- Multiplies the swing of a gauge's toothed sector and carries the pointer: 42.2° in, 270° out.
- Sector: module 0.3, pitch of a 64-tooth wheel, 20° pressure angle, 11.1 mm between centres.
- Heights from the back plate's inner face: sector 0.7 to 1.9; hairspring collet 2.7 to 3.3, bore 1.78; front plate 4.0 to 4.8; pointer 8.5 to 9.2, bore 1.2. The back plate is 0.8 thick.
- Both plates have 1.3 mm bearing holes.
- The pointer is pushed on by hand press and must not slip.
- Runs dry, at a touch of force, for years. 50,000 a year.

The ratio is 270 / 42.2 = 6.4, so 64 / 6.4 gives ten teeth, and the pitch diameter is 3 mm. Teeth, staff and pivots are one piece of nickel silver, which resists tarnish and cuts cleanly. The blank is turned, then the teeth are hobbed.

The toothed part is 3.6 mm across and runs from 0.3 to 2.2 mm. It overlaps the sector by at least 0.3 mm on both sides, so end play never takes them out of mesh. The staff beside it is 1.8 mm, smaller than the tooth roots, so the hob runs out freely. It also grips the hairspring's collet.

The rear pivot is 1.2 mm. The front one is 1.23 mm and continues to 9.5 mm. That single diameter turns with 0.07 mm of play in the front plate and holds the pointer with 0.03 mm of interference. The shoulders leave 0.1 mm of end play.

Both press fits start on a lead-in. With sharp edges, the front pivot's end would be 0.03 mm wider than the pointer's bore, and the staff's 0.02 mm wider than the collet's, so neither piece would centre itself and the edge could shave its bore. The pivot therefore tapers to 1.15 mm over its last 0.2 mm, which stays 0.1 mm clear of the pointer's seat, and the staff's front edge has a 0.1 mm chamfer. The shoulder left there is 1.6 mm across, still wider than the plate's 1.3 mm hole.

The model, in FreeCAD:

```python
"""Pinion."""

import FreeCAD as App
import Part
from FreeCAD import Vector
from math import acos, cos, degrees, pi, radians, sin, tan

POINTER_Z = 65.3
BLOCK_Z = 56
MODULE = 0.3
PINION_TEETH = 10
TIGHT = 0.03
BRASS_T = 0.8
PILLAR_L = 4
PIVOT_D = 1.2


def radial(r, angle):
    return Vector(r * cos(radians(angle)), r * sin(radians(angle)), 0)


BACK_Z = BLOCK_Z + BRASS_T


def turned(outline):
    """A stack of cylinders and cones; each pair of points gives a piece's top and its bottom."""
    pieces = [Part.makeCylinder(r, top - bottom, Vector(0, 0, bottom)) if r == foot else Part.makeCone(foot, r, top - bottom, Vector(0, 0, bottom))
              for (r, top), (foot, bottom) in zip(outline[::2], outline[1::2])]
    return pieces[0].multiFuse(pieces[1:]).removeSplitter()


def tooth_gaps(count, angles):
    """Involute gaps at 20 degrees, 0.03 of backlash."""
    pitch = MODULE * count / 2
    base, root, tip = pitch * cos(radians(20)), pitch - 1.25 * MODULE, pitch + 1.5 * MODULE
    roll = lambda r: tan(acos(min(base / r, 1))) - acos(min(base / r, 1))
    half = lambda r: degrees(pi / 2 / count + 0.015 / pitch + roll(r) - roll(pitch))
    left, right = [[radial(r, side * half(r)) for r in (root, pitch, tip)] for side in (1, -1)]
    gap = Part.Face(Part.Wire([
        Part.Arc(*left).toShape(),
        Part.LineSegment(left[2], right[2]).toShape(),
        Part.Arc(*reversed(right)).toShape(),
        Part.LineSegment(right[0], left[0]).toShape(),
    ]))
    return [gap.rotated(Vector(0, 0, 0), Vector(0, 0, 1), a) for a in angles]


PINION_R, STAFF_D = MODULE * (PINION_TEETH + 2) / 2, 1.8
# The pivot's taper leads the pointer on, and the staff's chamfer the collet
PINION = [(1.15 / 2, POINTER_Z + 1 - BACK_Z), ((PIVOT_D + TIGHT) / 2, POINTER_Z + 0.8 - BACK_Z), ((PIVOT_D + TIGHT) / 2, POINTER_Z + 0.8 - BACK_Z), ((PIVOT_D + TIGHT) / 2, PILLAR_L - 0.1),
          (STAFF_D / 2 - 0.1, PILLAR_L - 0.1), (STAFF_D / 2, PILLAR_L - 0.2), (STAFF_D / 2, PILLAR_L - 0.2), (STAFF_D / 2, 2.2), (PINION_R, 2.2), (PINION_R, 0.3),
          (STAFF_D / 2, 0.3), (STAFF_D / 2, 0), (PIVOT_D / 2, 0), (PIVOT_D / 2, -0.7)]

# Its staff carries hairspring and pointer
pinion = turned(PINION)
for gap in tooth_gaps(PINION_TEETH, [k * 360 / PINION_TEETH for k in range(PINION_TEETH)]):
    pinion = pinion.cut(gap.extrude(Vector(0, 0, PILLAR_L)))

result = pinion
Part.show(result)
```
